Between the two 6205 bearings (25 × 52 × 15) of a tracked vehicle's wheel, something has to hold the inner rings apart while an M20 locknut clamps them on a fixed axle of 24.98 mm. The hub's bearing shoulders are 60.5 apart with a 45 bore between them; the first outer ring seats on its shoulder, and the second is pressed in only until its inner ring is stopped, which must happen before its outer ring reaches the other shoulder. The inner rings are 34.4 across with 1 mm corner radii, the axle's seat runs 89.5 out from the first bearing's inboard face and the nut's washer must still bear on the ring, the space is greased and sealed, and 1,000 are needed a year.

Length is what matters here. At 61 mm, with the end face held to 0.1, the second inner ring stops while its outer ring is still about 0.5 short of the hub's shoulder, so the nut cannot clamp the bearings against each other through the balls. The stack is 15 + 61 + 15 = 91 mm, 1.5 beyond the end of the axle's seat, so the washer presses on the ring and not on the axle.

I turn it from S235, facing both ends. The 26 bore clears the axle by 0.5 a side, so it slides on freely and the bearings alone locate the wheel. The outside is 32, inside the ring's 34.4 face, and leaves 6.5 to the turning hub. That makes a 3 mm wall of 273 mm², which yields only at 64 kN. The corners are broken by just 0.3, to keep the contact faces wide.

The model, in build123d:

```python
"""Wheel spacer. z runs outward along the axle; the bearings' inboard faces are at z = 41 and 117, and the spacer starts at 56."""

from build123d import *

WHEEL_BEARINGS = (41, 117)
WHEEL_SPACER = (56, (32, WHEEL_BEARINGS[1])), (56, (26, WHEEL_BEARINGS[1]))


def corners(steps):
    """A turned outline as (radius, z) points."""
    z, points = steps[0], []
    for *diameters, end in steps[1:]:
        points += [(diameters[0] / 2, z), (diameters[-1] / 2, end)]
        z = end
    return points


def turned(outside, inside=None, edge=0.5, plane=Plane.XY, mode=Mode.ADD):
    """Revolves an outline about the plane's z, with its square outer corners chamfered."""
    out = corners(outside)
    ring = out + (corners(inside) if inside else [(0, out[0][1]), (0, out[-1][1])])[::-1]
    ring, points = [Vector(p) for p, q in zip(ring, ring[1:] + ring[:1]) if p != q], []
    for a, p, b in zip(ring[-1:] + ring, ring, ring[1:] + ring[:1]):
        u, v = (p - a).normalized(), (b - p).normalized()
        broken = edge and p.X and u.cross(v).Z > 0.99 and min((p - a).length, (b - p).length) > 3.6 * edge
        points += [p - u * edge, p + v * edge] if broken else [p]
    with BuildSketch(Plane(plane.origin, plane.x_dir, -plane.y_dir)) as section:
        with BuildLine():
            Polyline(*points, close=True)
        make_face()
    revolve(section.sketch, Axis(plane.origin, plane.z_dir), mode=mode)


def plain_turning(*outlines, edge=0.5):
    with BuildPart() as piece:
        turned(*outlines, edge=edge)
    return piece.part


result = plain_turning(*WHEEL_SPACER, edge=0.3)
```
